Fixed half of a hinge for the rear service hatch of a firefighting robot.
- Datum: the outer front face of the raised housing that the hatch covers (y 0, forward positive) and the housing's top (z 0).
- Hinge axis: y 13, z 10, across the robot.
- Housing: 2 mm sheet. Its top edge is bent with a 5 mm outside radius, so the front face is flat only below z −5. The deck lies at z −80.
- Hinge screw: 10 mm shoulder, 10 mm long, with an M8 thread 8 mm long. It screws into this part.
- The hatch's own lug, 8 mm thick, turns on the shoulder beside it.
- The hatch's front edge sweeps round the axis at a radius of 33 mm.
- Load: half of a hatch of about 5 kg, opened by hand through 137°.
- Heat to 1000 °C, and water.
- 120 a year.

The hinge screw decides the thickness. Its thread is 8 mm long, so an 8 mm plate takes all of it, more than six turns, and nothing sticks out behind.

I cut the bracket from stainless 304 with a laser, then drill and tap the M8 hole. Round it the plate forms a boss of 12 mm radius, well inside the 33 mm sweep of the hatch's edge.

From the boss the outline runs down to a root 30 mm long on the housing's front face. The root starts at z −6, just below the bend, so it lies flat on the sheet along its whole length and can be welded on both sides. The length matters because the wall is only 2 mm thick: it spreads the hatch's pull over more of it. At the foot the bracket is still 8 mm deep.

The model, in CadQuery:

```python
"""Hatch bracket, drawn flat: x is the brief's y + 325, y is the brief's z + 742, and z runs through the thickness, across the robot."""

from math import acos, atan2, cos, degrees, dist, radians, sin
import cadquery as cq


def polar(start, length, angle):
    return start[0] + length * cos(radians(angle)), start[1] + length * sin(radians(angle))


def heading(a, b):
    return degrees(atan2(b[1] - a[1], b[0] - a[0]))


HUMP_Z, HUMP_Y = 742, 325
HATCH_HINGE = (338, 752)
LUG_T = 8
LUG_R = 12


def lug(pin, hole, *root):
    """A hinge lug: a boss round the pin, and the corners of its root, anticlockwise."""
    # Directions from the pin to the points where the straight sides touch the boss
    first = heading(pin, root[0]) - degrees(acos(LUG_R / dist(pin, root[0])))
    last = heading(root[-1], pin) - degrees(acos(-LUG_R / dist(root[-1], pin)))
    middle = last + (first - last) % 360 / 2
    return (
        cq.Workplane("XY")
        .polyline([polar(pin, LUG_R, first), *root, polar(pin, LUG_R, last)])
        .threePointArc(polar(pin, LUG_R, middle), polar(pin, LUG_R, first))
        .close()
        .moveTo(*pin)
        .circle(hole / 2)
        .extrude(LUG_T)
    )


result = lug(HATCH_HINGE, 8, (HUMP_Y, HUMP_Z - 6), (HUMP_Y, HUMP_Z - 36), (HUMP_Y + 8, HUMP_Z - 36))
```
